If the controls fail, our robot's turret can run past its range at full speed with a full crate: 610 J. Until it is cut off, the turret's drive also pushes on with up to 2,500 N m; the pin is 149 mm from the turret's axis. A pin hanging from the turret then meets a fixed iron lug. I want that pin to be the part that gives, and cheap to swap afterwards.

Datum is the flat face under the turret from which the pin stands out. The pin sits in a blind 20 mm hole, 56 deep, and an M8 set screw comes in from the side, 42 mm up the hole. The lug's top edge is 29 mm below the face, and the lug extends to 61 mm. The base's wall is 14 mm from the pin's axis. Both castings are grey iron and should see no more than 30 kN. Make 300 a year, plus spares.

The pin is a fuse, so it must be soft and tough. I turn it from hot-rolled S355 and leave it unhardened.

At 19.95 mm diameter its plastic modulus is about 1,320 mm³. With the steel worked up to some 550 MPa that is 730 N m, and over the 29 mm lever to the lug it bends at about 25 kN. A hardened pin at 1,000 MPa would pass 46 kN into the iron. Absorbing 610 J at 25 kN means about 24 mm of bend, which should be proved on a test rig.

That holds only with the drive off. At 2,500 N m the drive puts 17 kN on the pin, so only 8 kN is left to stop the turret. That would take some 74 mm, and the pin slips off the lug before then. The pin can't stop a turret that is still driven, so I ask the designers of the base and the controls for a hard-wired switch at each end of the turret's range. It must trip in the 1.5° between the end of the range and the lug, stay tripped while the pin bends, and cut the drive's torque within 10 ms, without the controls. At 145° a second the pin moves 3.8 mm in that time, so the drive adds at most 65 J. That makes 675 J, or about 27 mm of bend. The pin slips off the lug when it's bent by some 58°, and at 730 N m it has taken about 740 J by then. The robot mustn't run without these switches, and the rig test must include their delay.

The pin is 110 long, half in the hole and half out, so it overlaps the lug by 26 mm. A groove 9 wide and 2 deep, 42 mm from the face, takes the set screw's tip. The screw keeps the pin from dropping out, and lets it go for replacement.

CAD program (FreeCAD, mm):

```python
"""Waist stop pin. z = 0 is the flat face under the turret, and z points down, out of the hole; a set screw in the groove keeps it in."""

import FreeCAD as App
import Part
from FreeCAD import Vector

WAIST_PIN_D = 20
WAIST_PIN_H = 55
WAIST_PIN_DEPTH = 55
WAIST_PIN_GROOVE = (9, 2)
WAIST_PIN_GROOVE_Z = -42


def stepped(d, z0, z1, c=0.5):
    """A turned body of diameter d from z0 to z1, with every outer edge chamfered."""
    body = Part.makeCylinder(d / 2, z1 - z0, Vector(0, 0, z0))
    return body.makeChamfer(c, [e for e in body.Edges if isinstance(e.Curve, Part.Circle)])


def groove(d, size, z):
    """A ring groove (width, depth) in a diameter, about z."""
    width, depth = size
    base = Vector(0, 0, z - width / 2)
    ring = Part.makeCylinder(d / 2 + 1, width, base)
    return ring.cut(Part.makeCylinder(d / 2 - depth, width, base))


d = WAIST_PIN_D - 0.05
pin = stepped(d, -WAIST_PIN_DEPTH, WAIST_PIN_H)
pin = pin.cut(groove(d, WAIST_PIN_GROOVE, WAIST_PIN_GROOVE_Z))

result = pin
Part.show(result)
```
